You are designing an intermediate gear that turns a toy's drive through a right angle and slows it twice. It turns at 193 rpm, greased, 200,000 a year.

Datum: your axis, with z = 0 in the plane of the input pinion's axis, which meets yours squarely.

- Input: a PA6 pinion with 10 teeth, module 0.5, 20°, profile shift +0.25. Its teeth lie 7.0 to 11.5 mm from your axis. You turn 3.2 times slower.
- Output: a PA6 spur gear with 40 teeth, module 0.5, shift −0.25, on a parallel axis 12.5 mm away, from z = 5.8 to 8.3. Seen from +z, that axis lies 124.3° counter-clockwise from the input pinion, which is on your +x side. It turns four times slower than you, and a clutch lets go at 31 N mm on it.
- You run on a fixed 2 mm steel pin, between its head at z = 2.05 and a housing boss at z = 9.35.

A crown wheel makes the right-angle turn with a plain spur pinion as its partner, so the input pinion can shift along its axis without losing mesh. Bevel gears would need both set exactly.

The ratios give 32 face teeth and a 10-tooth pinion, made in one piece so that no joint carries torque. At clutch slip the pinion takes 31 / 4 = 7.8 N mm, about 3 N at its teeth.

Acetal runs well on greased steel and against nylon gears, and moulds accurately at this size. The face teeth point to one side and the pinion to the other, so a plain two-part mould releases both.

The teeth stand on a 1.4 mm disc, 19.1 mm across. The pinion is 4.5 mm long and overlaps the output gear on both sides. It is shifted out by 0.25 of the module to strengthen its roots, which leaves 0.9 mm over the 2.15 mm bore. A hub reaches to z = 2.05, so the pin's head stops the gear where the mesh is drawn, and the end play between head and boss is 0.2 mm, all of it away from the input pinion. That pinion's tips clear the disc by only 3.25 − 3.125 = 0.125 mm. The flanks touch sooner: they have 0.04 mm of play on each side, and at the outer ends of the face teeth, where they slope at 37°, a shift of 0.04 / tan 37° = 0.05 mm takes it up. A hub that ended at z = 2.2 would allow a shift of 0.15 mm, and the pinion would stop the gear before the head did. Under load the mesh pushes the gear the other way, toward the boss.

The part in CadQuery (millimetres):

```python
"""Crown gear."""

import math
import cadquery as cq

DRAFT = 1
LEAD_IN = 0.3
GLOBE_CENTRE = (-50.6, 160.3)
GLOBE_LEAN = 22
MODULE, SHIFT, BACKLASH = 0.5, 0.25, 0.1
PINION = 10
CROWN = 32
CLUTCH_TEETH = 40
RUN_D = 2.15
PINION_W = 4.5
CROWN_BACK = 1.4
CRANK_BELOW_GLOBE = 107.5
CROWN_HUB = 2.05  # on the pin's head, which keeps the face teeth from bottoming in the input pinion


def polar(at, r, degrees):
    return at[0] + r * math.cos(math.radians(degrees)), at[1] + r * math.sin(math.radians(degrees))


def bearing(a, b):
    return math.degrees(math.atan2(b[1] - a[1], b[0] - a[0]))


GLOBE_UP = 90 + GLOBE_LEAN
CRANK = polar(GLOBE_CENTRE, -CRANK_BELOW_GLOBE, GLOBE_UP)
CROWN_AT = (0, CRANK[1] - math.sqrt((MODULE * (PINION + CLUTCH_TEETH) / 2) ** 2 - CRANK[0] ** 2))

PRESSURE = math.radians(20)


def half_tooth(teeth, shift, r):
    """Half the angle that an involute tooth fills at radius r."""
    involute = lambda a: math.tan(a) - a
    base = MODULE * teeth / 2 * math.cos(PRESSURE)
    return (math.pi / 2 + 2 * shift * math.tan(PRESSURE) - BACKLASH / 2 / MODULE) / teeth + involute(PRESSURE) - involute(math.acos(min(base / r, 1)))


def spur(teeth, z, width, turn=0.0):
    """A pinion that stands on z. It is shifted out and has a tooth at turn."""
    pitch = MODULE * teeth / 2
    root, tip = pitch + MODULE * (SHIFT - 1.25), pitch + MODULE * (SHIFT + 1)
    start = pitch * math.cos(PRESSURE)
    middle = (start + tip) / 2

    def at(k, r, side):
        return polar((0, 0), r, turn + k * 360 / teeth + side * math.degrees(half_tooth(teeth, SHIFT, r)))

    outline = cq.Workplane("XY", origin=(0, 0, z)).moveTo(*at(0, root, -1))
    for k in range(teeth):
        outline = (
            outline.lineTo(*at(k, start, -1))
            .threePointArc(at(k, middle, -1), at(k, tip, -1))
            .lineTo(*at(k, tip, 1))
            .threePointArc(at(k, middle, 1), at(k, start, 1))
            .lineTo(*at(k, root, 1))
            .lineTo(*at(k + 1, root, -1))
        )
    return outline.close().extrude(width)


def crown_root(pinion):
    return MODULE * (pinion / 2 + SHIFT + 1.25)


def crown_wheel(teeth, pinion):
    """Face teeth for a pinion whose axis lies in z = 0. They point to -z, with a gap on +x."""
    pitch, root = MODULE * teeth / 2, crown_root(pinion)
    rims = []
    for r in (pitch - 0.3, pitch + 0.5, pitch + 1.4):
        rolling = r * pinion / teeth
        flank = math.tan(math.acos(MODULE * pinion / 2 * math.cos(PRESSURE) / rolling))
        half = math.pi * r / teeth - rolling * half_tooth(pinion, SHIFT, rolling) - BACKLASH * 0.4
        tip = max(root - 2.1 * MODULE, rolling - (half - 0.11) / flank)
        points = [(r, side * (half + (z - rolling) * flank), z) for side, z in ((-1, root), (-1, tip), (1, tip), (1, root))]
        rims.append(cq.Wire.makePolygon([cq.Vector(*p) for p in points], close=True))
    tooth = cq.Solid.makeLoft(rims, True)
    face_teeth = cq.Workplane("XY").polarArray(0, 180 / teeth, 360, teeth).eachpoint(lambda loc: tooth.moved(loc))
    return cq.Workplane("XY", origin=(0, 0, root)).circle(pitch + 3.1 / 2).extrude(CROWN_BACK).union(face_teeth)


CROWN_FACE = crown_root(PINION) + CROWN_BACK

hub = cq.Workplane("XY", origin=(0, 0, CROWN_HUB)).circle(4.2 / 2).extrude(CROWN_FACE - CROWN_HUB, taper=-DRAFT)
bore = cq.Workplane("XY").circle(RUN_D / 2).extrude(CROWN_FACE + PINION_W)

gear = (
    crown_wheel(CROWN, PINION)
    .union(spur(PINION, CROWN_FACE, PINION_W, -90 - bearing(CROWN_AT, CRANK)))
    .union(hub)
    .cut(bore)
)

# The lead-in of the bore
result = gear.faces("<Z").edges(cq.selectors.RadiusNthSelector(0)).chamfer(LEAD_IN)
```
